Wanted: the outer segment of a robot's finger, eighty a year. It has no motor of its own. A 0.6 mm steel tendon bends it, and it must turn by the same angle as the knuckle. Distances are from the joint's axis.

- The inner segment ends in a round of 7.5 mm radius with a slot 11.6 mm wide, and holds a 3 mm steel pin. It is 21 mm wide and 15 mm thick.
- At the knuckle the tendon runs on a round of 6 mm radius. It crosses over on its way, at 15 degrees to the inner segment, and reaches this joint 2.5 mm to one side of the finger's middle.
- The tendon ends in a crimped sleeve, 2.2 mm across and 3 mm long.
- A torsion spring straightens the joint: coil 7 mm across and 3.7 mm wide, centred 3.6 mm to the other side, legs 14 mm long. It has five coils of 0.6 mm wire, is wound by 35 degrees when the joint is straight and by 125 at full bend, and there pushes back with 27 N mm.
- Travel 0 to 90 degrees. The tip ends 45 mm out and presses with up to 4.3 N.

Equal angles need equal pulleys, so the segment's own tongue becomes the second one. Its groove has a floor of 6 mm radius, the same as at the knuckle, and no separate pulley has to be fitted.

The groove is cut out to 9 mm radius, for the sake of the last 12 degrees of travel. Cut out to only 7.7 mm, it would leave a corner of the tongue that the tendon meets from 78 degrees on; at 90 degrees they would overlap by 0.95 mm. At 9 mm the corner clears the tendon by 1 mm at full bend.

At full press the joint sees 4.3 x 45 = 194 N mm, and the spring adds up to 27, so the tendon pulls with 221 / 6.35 = 35 N. Sintered PA12 carries that and forms groove, well and slots in one go. A 3 mm well in the tongue seats the crimp.

The tongue is 11 mm wide in the 11.6 mm slot, and its 3.3 mm eye turns on the pin. On the spring's side it is cut away for the coil, and a slot 16 mm long backs the leg.

The pad begins 8.3 mm from the axis, 0.8 mm clear of the inner segment's round end. It is 20 mm wide, tapers from 15 mm to about 12 mm thick, and has 5 mm edges that are kind to a hand.

The part in CadQuery (millimetres):

```python
"""Fingertip. Its tongue is the tendon's pulley."""

import math
import cadquery as cq

FINGERTIP = 45
FINGER_T = 15
FINGER_W = 21
TONGUE_W = 11
TONGUE_R = 7
FINGER_PIN = 3
PULLEY_R = 6
TENDON_Z = -2.5
TENDON_GROOVE = 1.6
PIN_EYE = FINGER_PIN + 0.3
CRIMP_WELL = 3
TIP_ANCHOR = 1.5
SPRING_WIRE, SPRING_R, SPRING_Z, SPRING_W, SPRING_LEG = 0.6, 3.2, 3.6, 3.7, 14
SPRING_WALL = SPRING_R + SPRING_WIRE / 2 - 0.2  # the legs press on the backs of their slots


def block(x, y, z):
    """A box between two x, two y and two z."""
    return cq.Workplane("XY", origin=(x[0], y[0], z[0])).box(
        x[1] - x[0], y[1] - y[0], z[1] - z[0], centered=False
    )


r = FINGER_T / 2
back = r + 0.8
end_t = r - (FINGERTIP - back) * math.tan(math.radians(2))

tip = (
    cq.Workplane("XY")
    .polyline([(back, -r), (FINGERTIP, -end_t), (FINGERTIP, end_t), (back, r)])
    .close()
    .extrude(FINGER_W / 2 - 0.5, both=True)
    .edges()
    .filter(lambda edge: edge.Center().x > r + 2)
    .fillet(5)
)

tongue = (
    cq.Workplane("XY")
    .circle(TONGUE_R)
    .extrude(TONGUE_W / 2, both=True)
    .union(block((0, r + 2), (-TONGUE_R + 0.5, TONGUE_R - 0.5), (-TONGUE_W / 2, TONGUE_W / 2)))
)
pin_eye = cq.Workplane("XY").circle(PIN_EYE / 2).extrude(FINGER_W, both=True)
tip = tip.union(tongue).cut(pin_eye)

# spring
spring_bottom = SPRING_Z - SPRING_W / 2 - 0.4
tip = tip.cut(block((-r, 4), (-r, r), (spring_bottom, TONGUE_W / 2 + 1))).cut(
    block((0, SPRING_LEG + 2), (-SPRING_WALL, 0), (spring_bottom, SPRING_Z + SPRING_W / 2 + 0.4))
)

# the tendon's groove and the well for its crimp
groove = (
    cq.Workplane("XY", origin=(0, 0, TENDON_Z))
    .circle(r + 1.5)  # so far out that the tongue's corner clears the tendon at full bend
    .circle(PULLEY_R)
    .extrude(TENDON_GROOVE / 2, both=True)
)
well = (
    cq.Workplane("XZ", origin=(PULLEY_R, -TIP_ANCHOR, TENDON_Z))
    .circle(CRIMP_WELL / 2)
    .extrude(r)
)

result = tip.cut(groove).cut(well)
```
